- Carries the winding and the magnetic field of a 550 W, two-pole, three-phase motor.
- Housing: aluminium, bore 106 mm, with a shoulder under the core. Heights are from that shoulder.
- A 4 mm pin comes in radially through the housing at 18 mm height and reaches to a radius of 49 mm.
- Rotor: 57.4 mm in diameter and 70 mm long, level with the core. Air gap 0.3 mm.
- Winding: 420 turns a phase of 0.56 mm wire, 2,520 conductors through the core in all, at 230 V and 50 Hz. Allow 0.25 mm of insulation on the slot walls.
- Torque 1.8 N m, also with the housing 80 K above room temperature.
- 10,000 a year.

The alternating field calls for thin laminations: 0.5 mm M400-50A, stamped and interlocked into a 70 mm stack with a 58 mm bore.

There are 24 slots, four for each pole and phase, with 105 wires in each. They widen outward from 4 to 7.2 mm, which keeps the teeth between them about 3.8 mm wide all along. A 2.2 mm mouth lets the wires in.

The pole's flux is 230 / (4.44 x 50 x 420 x 0.96) = 2.6 mWb, and half of it passes behind the slots. The 11 mm of steel there carries about 1.7 T.

The rim is ground to 106.08 mm and shrunk into the heated housing. Aluminium outgrows steel by about 0.001 mm per kelvin on this diameter, so the grip is gone some 75 K above room temperature. A 4 mm hole in the rim takes the pin, which then holds the torque.

The part in CadQuery (millimetres):

```python
"""Stator core."""

import cadquery as cq

FIT = 0.04
BODY_D = 114
STATOR_D = 106
STATOR_BORE = 58
CORE_H = 70
CORE_UP = 28
SLOTS = 24
SLOT = [(30, -2), (42, -3.6), (42, 3.6), (30, 2)]
SLOT_R = 1.2
FILM = 0.25
DOWEL_D = 4
DOWEL_L = 8
DOWEL_UP = 46


def slot(films=0):
    """A stator slot, less so many layers of film."""
    room = cq.Workplane("XY").polyline(SLOT).close()
    if films:
        room = room.offset2D(-films * FILM, "intersection")
    return room.extrude(CORE_H).edges("|Z").fillet(SLOT_R - films * FILM)


room = slot().val()
core = (
    cq.Workplane("XY")
    .circle(STATOR_D / 2 + FIT)  # shrink fit
    .circle(STATOR_BORE / 2)
    .extrude(CORE_H)
    .polarArray(0, 0, 360, SLOTS)
    .cutEach(lambda loc: room.moved(loc))
    .polarArray(STATOR_BORE / 2, 0, 360, SLOTS)
    .rect(6, 2.2)
    .cutBlind(CORE_H)
)
dowel = (
    cq.Workplane("YZ", origin=(-BODY_D / 2, 0, DOWEL_UP - CORE_UP))
    .circle(DOWEL_D / 2)
    .extrude(DOWEL_L + 0.5)
)

result = core.cut(dowel)
```
